In the rear section of a two-section gear pump, one gear is driven by a coupling and drives its idler. It needs a shaft that also lets leak oil through from the coupling's 7 mm bore to the far end. With the gear's middle as datum, the idler lies 52 mm away and has 13 teeth of module 4 at 25 degrees, 55 mm wide; the pocket is 60.8 mm in diameter. On each side a bush of 35.04 mm bore runs from 35.5 to 65.5 mm, and at the rear a closed bore ends at 72 mm. The coupling comes in from the front to 33.5 mm from the datum; its involute spline has 24 teeth of module 1 at 25 degrees and is 26 mm outside. It brings 287 Nm at peak, while oil pressure loads each bush with 27 kN. Output is 3,000 pumps a year, one shaft in each.

Tooth contact and journal wear both call for a hard skin on a tough core, so the shaft is forged in 20MnCr5, hobbed, carburised and ground on the journals. The gear's tips are 60.65 mm, 0.075 mm clear of the pocket.

Both journals end 66 mm from the middle. That covers the bushes and leaves 6 mm at the closed end, where the leak oil comes out of an 8 mm hole drilled right through.

The front journal holds the coupling in a socket 33 mm deep. A broach needs somewhere to run out, so the last 4.5 mm is opened to 26.8 mm, with rounded corners. This thins the journal to 4.1 mm, in a place where the bush load still bends it to about 160 MPa. A 60 degree mouth guides the coupling in and serves as a centre for grinding.

CAD program (CadQuery, mm):

```python
"""Rear shaft."""

from math import acos, cos, degrees, pi, radians, sin, sqrt, tan
import cadquery as cq

MODULE, TEETH, PRESSURE_ANGLE, THINNING = 4, 13, 25, 0.15
GEAR_W = 55
TIP_D = 60.65
FORM_D = 47.15
JOURNAL_D = 34.96
JOURNAL_R = 1
OILWAY_D, END_CHAMFER = 8, 1  # bore for leak oil and 60 degree centres
COUPLING_SPLINE = (1, 24, 25)
COUPLING_FORM_D = 22.2
SOCKET_D, SOCKET_FORM_D, SOCKET_ROOT_D, SOCKET_DEPTH, SOCKET_DRILL_D = 23, 26.1, 26.6, 33, 22
CHIP_ROOM_D, CHIP_ROOM_L, CHIP_ROOM_R = 26.8, 4.5, 1.25
HOUSING_L = 70
BUSH_L = 30
JOURNAL_END = HOUSING_L / 2 + BUSH_L + 1
SOCKET_FLOOR = JOURNAL_END - SOCKET_DEPTH


def polar(r, angle):
    return r * cos(radians(angle)), r * sin(radians(angle))


def toothed(module, teeth, angle, thinning, form, corner, tip):
    """Involute teeth, one of them on +x. The flanks run from diameter form to corner, and arcs through root and tip join them."""
    alpha, pitch_d, step = radians(angle), module * teeth, 360 / teeth
    thick, root = module * pi / 2 - thinning, pitch_d - 2.5 * module
    diameters = [form + (corner - form) * (k / 5) ** 1.5 for k in range(6)]
    rolls = [acos(pitch_d * cos(alpha) / d) for d in diameters]
    flank = [(d / 2, degrees(thick / pitch_d + tan(alpha) - alpha - tan(t) + t)) for d, t in zip(diameters, rolls)]
    form_r, form_angle = flank[0]
    section = cq.Workplane("XY").moveTo(*polar(form_r, -form_angle))
    for at in (k * step for k in range(teeth)):
        rise, fall = ([polar(r, at + side * a) for r, a in flank] for side in (-1, 1))
        section = (
            section.spline(rise[1:], includeCurrent=True)
            .threePointArc(polar(tip / 2, at), fall[-1])
            .spline(fall[-2::-1], includeCurrent=True)
            .threePointArc(polar(root / 2, at + step / 2), polar(form_r, at + step - form_angle))
        )
    return section.close()


SOCKET_MOUTH = (CHIP_ROOM_D - SOCKET_D) / 2 * sqrt(3)
SOCKET = [(SOCKET_DRILL_D / 2, SOCKET_FLOOR), (CHIP_ROOM_D / 2, SOCKET_FLOOR), (CHIP_ROOM_D / 2, SOCKET_FLOOR + CHIP_ROOM_L),
          (SOCKET_D / 2, SOCKET_FLOOR + CHIP_ROOM_L), (SOCKET_D / 2, JOURNAL_END - SOCKET_MOUTH), (CHIP_ROOM_D / 2, JOURNAL_END)]


def socket():
    """The room for the coupling in a journal on +z; the broach runs out behind the teeth."""
    room = (
        cq.Workplane("XZ")
        .polyline([(0, SOCKET_FLOOR - SOCKET_DRILL_D / 2 * tan(radians(20))), *SOCKET, (0, JOURNAL_END)])
        .close()
        .revolve(360, (0, 0, 0), (0, 1, 0))
        .edges("%CIRCLE")
        .filter(lambda e: e.radius() > SOCKET_D / 2 + 1 and e.Center().z < JOURNAL_END - 1)
        .fillet(CHIP_ROOM_R)
    )
    teeth = (
        toothed(*COUPLING_SPLINE, 0, COUPLING_FORM_D, SOCKET_FORM_D, SOCKET_ROOT_D)
        .extrude(SOCKET_DEPTH)
        .translate((0, 0, SOCKET_FLOOR + CHIP_ROOM_L / 2))
    )
    return room.union(teeth)


def gear_shaft():
    """A gear in one piece with its two shaft ends."""
    gear = toothed(MODULE, TEETH, PRESSURE_ANGLE, THINNING, FORM_D, TIP_D, TIP_D).extrude(GEAR_W / 2, both=True)
    return (
        cq.Workplane("XY")
        .cylinder(2 * JOURNAL_END, JOURNAL_D / 2)
        .edges("%CIRCLE")
        .chamfer(END_CHAMFER)
        .union(gear)
        .edges("%CIRCLE")
        .filter(lambda e: abs(e.radius() - JOURNAL_D / 2) < 0.01 and abs(e.Center().z) < GEAR_W / 2 + 1)
        .fillet(JOURNAL_R)
        .faces("<Z")
        .workplane()
        .cskHole(OILWAY_D, OILWAY_D + END_CHAMFER, 60)
    )


result = gear_shaft().cut(socket())
```
